This plate joins a removable artificial finger to the resin shell of a hand prosthesis. Yearly need: 200.

Datum: the knuckle axis, x outward along the finger, y to its back.

- The finger's base has a hollow sole of 16.03 mm radius about (-21, 2). The shell's seat has 14.2 mm radius about the same centre, and runs out straight at -60° and +55°.
- Four M2 countersunk screws hold it to the shell, two on each straight part, 5 mm along it and 5.5 mm apart.
- The base carries a 2 mm cross pin at (-8, -10.9), in a gap 5.6 mm wide. At 22° about the arc's centre it has an ear, whose flat underside lies at 17.1 mm radius, with two M2.5 screws 5.2 mm apart.
- Load: 950 N on the closed finger, 20 mm from the knuckle axis, which pulls the cross pin outward with about 1,800 N.
- The finger must come off without disturbing the shell. Sweat and rain.

The load lifts the palm side of the finger, so that side gets a hook and the back only the screws. The hook is 5.4 mm wide and its 2.1 mm mouth opens along the arc: the finger slides in sideways, but cannot be pulled straight off.

A boss 10 mm long and 4.4 mm wide rises to the ear's underside. With the plate it gives the M2.5 screws 2.9 mm of thread, where the 1.8 mm plate alone would give four turns.

Two ribs underneath, 1.6 mm wide and 2.6 mm deep, key into the shell and pass the moment on by bearing. Their roots have a 0.8 mm radius. The plate is 12.4 mm wide, which leaves 0.9 mm of flat face beside the countersinks.

Hook, boss and ribs stand on both sides of an arc, so I mill it in one piece from 420 stainless. It is then hardened and passivated.

CAD program (CadQuery, mm):

```python
"""Knuckle plate. Curved plate that is keyed to the frame, with the hook and the tapped boss that take the finger's base."""

import math
import cadquery as cq


def polar(centre, radius, angle):
    return (centre[0] + radius * math.cos(math.radians(angle)), centre[1] + radius * math.sin(math.radians(angle)))


def heading(a, b):
    return math.degrees(math.atan2(b[1] - a[1], b[0] - a[0]))


def beside(origin, angle, along, across):
    """The point so far along and to the left of a line that leaves origin at that angle."""
    return polar(polar(origin, along, angle), across, angle + 90)


SMALL_EDGE = 0.3
M2 = 2
M2_5 = 2.5
CLEAR = {M2: 2.2}  # ISO 273 fine
SUNK = {M2: 4.5}  # ISO 10642 heads
HOOK_PIN = (-8, -10.9)
LINK_W = 10
NECK_W = 5.4
ARC, ARC_R, PALM_END, BACK_END, TAB = (-21, 2), 16, -60, 55, 8.2
PLATE_W, PLATE_T, PLATE_CORNER = 12.4, 1.8, 3
SEAT_R = ARC_R - PLATE_T
MOUNT_AT, MOUNT_PITCH = 5, 5.5
KEYS, KEY_W, KEY_H, KEY_ROOT = (-7, 0.5), 1.6, 2.6, 0.8  # ribs under the plate, from the arc's centre; they are bedded in the frame and take the finger's moment
HOOK_R, HOOK_BACK, HOOK_MOUTH = 2.9, 0.8, 2.1
HOOK_TIP = 0.4
EAR_ANGLE = 22
EAR_PITCH = 5.2
PAD_R, PAD_HALF = 17.1, 2.2  # tapped boss under the base's ear


def facing(point, angle):
    """A workplane in a side view whose normal points along that angle and whose x axis runs across the plate."""
    return cq.Workplane(cq.Plane((*point, 0), (0, 0, 1), (*polar((0, 0), 1, angle), 0)))


def on_tab(end, radius, along):
    return beside(ARC, end, radius, math.copysign(along, end))


# curved plate with a straight tab at each end
middle = (PALM_END + BACK_END) / 2
plate = (
    cq.Workplane("XY")
    .moveTo(*on_tab(PALM_END, ARC_R, TAB))
    .lineTo(*polar(ARC, ARC_R, PALM_END))
    .threePointArc(polar(ARC, ARC_R, middle), polar(ARC, ARC_R, BACK_END))
    .lineTo(*on_tab(BACK_END, ARC_R, TAB))
    .lineTo(*on_tab(BACK_END, SEAT_R, TAB))
    .lineTo(*polar(ARC, SEAT_R, BACK_END))
    .threePointArc(polar(ARC, SEAT_R, middle), polar(ARC, SEAT_R, PALM_END))
    .lineTo(*on_tab(PALM_END, SEAT_R, TAB))
    .close()
    .extrude(PLATE_W / 2, both=True)
)
plate = plate.edges().filter(lambda e: abs(e.Length() - PLATE_T) < 0.01).fillet(PLATE_CORNER)

# rim of the outer side, without the seams between the arc and the tabs
plate = (
    plate.faces()
    .filter(lambda f: f.normalAt().dot(f.Center() - cq.Vector(*ARC)) > 0.75 * ARC_R)
    .edges()
    .filter(lambda e: abs(e.Length() - PLATE_W) > 0.01)
    .chamfer(SMALL_EDGE)
)

# keys
keys = (
    cq.Workplane("XY")
    .pushPoints([(ARC[0] + math.sqrt(SEAT_R ** 2 - y ** 2) + (1.2 - KEY_H) / 2, ARC[1] + y) for y in KEYS])
    .rect(KEY_H + 1.2, KEY_W)
    .extrude(PLATE_W / 2, both=True)
    .edges("|Z")
    .fillet(SMALL_EDGE)
)


def at_key_root(edge):
    spot = edge.Center()
    on_seat = abs(math.dist((spot.x, spot.y), ARC) - SEAT_R) < 0.01
    return on_seat and min(abs(spot.y - ARC[1] - y) for y in KEYS) < KEY_W


plate = plate.union(keys).edges("|Z").filter(at_key_root).fillet(KEY_ROOT)

# hook
hook_angle = heading(ARC, HOOK_PIN)
hook_centre = beside(HOOK_PIN, hook_angle, 0, HOOK_BACK)
hook_root = polar(ARC, ARC_R - 0.5, hook_angle + 16)
leave = heading(hook_centre, hook_root) - math.degrees(math.acos(HOOK_R / math.dist(hook_centre, hook_root)))
hook = (
    cq.Workplane("XY")
    .moveTo(*polar(ARC, ARC_R - 0.5, hook_angle + 1))
    .lineTo(*beside(HOOK_PIN, hook_angle, 0, -1))
    .lineTo(*beside(HOOK_PIN, hook_angle, HOOK_R - HOOK_TIP, -1))
    .tangentArcPoint(beside(HOOK_PIN, hook_angle, HOOK_R, HOOK_TIP - 1), relative=False)
    .lineTo(*polar(hook_centre, HOOK_R, hook_angle))
    .tangentArcPoint(polar(hook_centre, HOOK_R, leave), relative=False)
    .lineTo(*hook_root)
    .close()
    .extrude(NECK_W / 2, both=True)
)
plate = (
    plate.union(hook)
    .edges("|Z")
    .edges(cq.selectors.NearestToPointSelector((*polar(ARC, ARC_R, hook_angle + 16), 0)))
    .fillet(KEY_ROOT)
)
mouth = (
    cq.Workplane("XY")
    .pushPoints([beside(HOOK_PIN, hook_angle, 0, -2)])
    .slot2D(4 + HOOK_MOUTH, HOOK_MOUTH, hook_angle + 90)
    .extrude(PLATE_W / 2, both=True)
)
plate = plate.cut(mouth)

# tapped boss
pad = (
    cq.Workplane("XY")
    .polyline([beside(ARC, EAR_ANGLE, r, t * PAD_HALF) for r, t in ((SEAT_R + 0.5, -1), (PAD_R, -1), (PAD_R, 1), (SEAT_R + 0.5, 1))])
    .close()
    .extrude(LINK_W / 2, both=True)
)
plate = plate.union(pad)

# screw holes
for end in (PALM_END, BACK_END):
    plate = (
        plate.copyWorkplane(facing(on_tab(end, ARC_R, MOUNT_AT), end))
        .pushPoints([(-MOUNT_PITCH / 2, 0), (MOUNT_PITCH / 2, 0)])
        .cskHole(CLEAR[M2], SUNK[M2], 90, depth=PLATE_T + 0.5)
    )
plate = (
    plate.copyWorkplane(facing(polar(ARC, PAD_R, EAR_ANGLE), EAR_ANGLE))
    .pushPoints([(-EAR_PITCH / 2, 0), (EAR_PITCH / 2, 0)])
    .hole(M2_5, depth=PAD_R - SEAT_R + 0.5)
)

result = plate
```
